We need the support under the robot controller in a training bench, 200 a year. The controller weighs 28 kg and stands on four feet, two over each support.

Count from the middle of the support's length and from the top of the frame's bottom rails. Those two rails are 50 mm square with 8 mm slots on all sides, and their inner faces are 700 mm apart. A 1.2 mm floor sheet lies on the rails and must lie flat on the support too. The feet stand on the sheet, 295 mm to the front and 77 mm to the rear of the middle. Each is tapped M8, 17 mm deep, from below.

The room's floor is 150 mm below the top of the rails; keep 60 mm clear of it. The bench gets rolled over door sills, so the controller must be held down. Leave some way to shift the support sideways to meet the feet.

The support has to fill a 700 mm gap, lie level with its neighbours and hold two feet down. A length of the same 50 mm square profile does that with one saw cut at each end. It is 6063-T6, anodised.

The ends stay plain. Corner brackets in the slots join it to the bottom rails, and they slide along until the holes meet the feet.

At 295 and 77 mm from the middle, a 9 mm hole passes right through for an M8 × 50 screw from below. A 14 mm counterbore, 15 mm deep, goes just past the 14 mm deep slot. The head then bears on the profile's core instead of the thin slot lips, and stays inside the section. That leaves 35 mm of rail and 1.2 mm of sheet under the head, and so about 14 mm of thread in the foot.

With 70 N on each foot the rail sees only about 13 N m. Strength doesn't decide the section; the common height and the slots do.

CAD program (CadQuery, mm):

```python
"""Floor rail. Carries the controller, which is screwed to it from below.
The origin is the middle of its length and section, 25 mm under the top of the bottom rails; the front is at -y."""

import cadquery as cq

DOWN = (0, 0, -1)
BACK = (0, 1, 0)
CLEAR = {3: 3.4, 4: 4.5, 5: 5.5, 6: 6.6, 8: 9, 10: 11}  # ISO 273 clearance holes
SINK = {3: 6.5, 4: 8.5, 5: 10.5, 6: 11.5, 8: 14}  # counterbores
FRAME_DEPTH = 800
LEG = 50  # square profile of legs and rails
SLOT, LIP, SLOT_ROOM, SLOT_DEPTH = 8, 2.2, 16.5, 9  # slot 8 of the 30 series, which takes its hammer nuts
CORE = 6.8  # the profile's screw port, left untapped in this rail
LEG_SINK = 15
CONTROLLER, CONTROLLER_AT = (449, 442, 310), (-960, -330)
CONTROLLER_FEET = (35, CONTROLLER[1] - 35)  # tapped M8; each pair stands over a floor rail
LENGTH = FRAME_DEPTH - 2 * LEG


def slot_room(depth):
    """A T-slot along the top of the rail; it narrows towards the core."""
    side = [(SLOT / 2, 1), (SLOT / 2, -LIP), (SLOT_ROOM / 2, -LIP), (SLOT_ROOM / 2, -SLOT_DEPTH), (3.5, -depth)]
    return (
        cq.Workplane("XZ", origin=(0, LENGTH / 2, LEG / 2))
        .polyline(side + [(-x, y) for x, y in side[::-1]])
        .close()
        .extrude(LENGTH)
    )


def square_profile():
    """The profile with four slots, a screw port and hollow corners."""
    end = cq.Workplane("XZ", origin=(0, LENGTH / 2, 0))
    profile = end.rect(LEG, LEG).extrude(LENGTH).edges("|Y").fillet(2.5)
    slot = slot_room(14)
    for turn in range(0, 360, 90):
        profile = profile.cut(slot.rotate((0, 0, 0), (0, 1, 0), turn))
    port = cq.Workplane("XZ", origin=(0, LENGTH / 2, 0)).circle(CORE / 2).extrude(LENGTH)
    corners = (
        cq.Workplane("XZ", origin=(0, LENGTH / 2, 0))
        .rarray(33, 33, 2, 2)
        .rect(12, 12)
        .extrude(LENGTH)
        .edges("|Y")
        .fillet(1.5)
    )
    return profile.cut(port).cut(corners)


underside = cq.Workplane(cq.Plane(origin=(0, 0, -LEG / 2), xDir=BACK, normal=DOWN))
rail = (
    square_profile()
    .copyWorkplane(underside)
    .pushPoints([(CONTROLLER_AT[1] + y, 0) for y in CONTROLLER_FEET])
    .cboreHole(CLEAR[8], SINK[8], LEG_SINK)
)

result = rail
```
